During installation a fitter straightens a long steel rail by pushing its foot sideways with M6 x 40 screws, and this part holds one such screw. It joins the side face of a steel seat plate 12 mm thick, 65 mm from the rail's centreline. The edge of the rail's foot is 37.5 mm from that line, and the screw must meet it at mid-thickness, 16.5 mm above the plate's underside. Allow for a push of 1 kN. Along the rail, from the screw's axis, the seat plate ends 22 mm to one side and a rail clip begins 32 mm to the other. Two go on each of 18 seats, which makes 1,800 a year.

Because the screw pushes only 4.5 mm above the top of the seat plate, the lever is short and a small flat lug is enough. At 8 mm thick and 24 mm wide it sees 1,000 N x 4.5 mm / 256 mm³ = 18 MPa where it leaves the plate. The 8 mm also gives the M6 thread more than one diameter of engagement.

The lug is 26 mm high. Its lower 12 mm lie flat against the plate's side for welding, and 9.5 mm of metal stand above the screw's axis. The 24 mm width stays inside the end of the seat plate by 10 mm, which leaves room for a weld at both sides.

S235 plate suits the weld. The outline is laser cut; the hole is drilled in a jig and tapped, since its height decides where the screw meets the rail.

The model, in CadQuery:

```python
"""Jack lug."""

import cadquery as cq

RAIL_FOOT = 9
PAD_T = 12
JACK_Z = PAD_T + RAIL_FOOT / 2
LUG_T = 8

result = (
    cq.Workplane("YZ")
    .moveTo(0, (PAD_T + 14) / 2)
    .rect(24, PAD_T + 14)
    .moveTo(0, JACK_Z)
    .circle(6 / 2)
    .extrude(LUG_T)
)
```
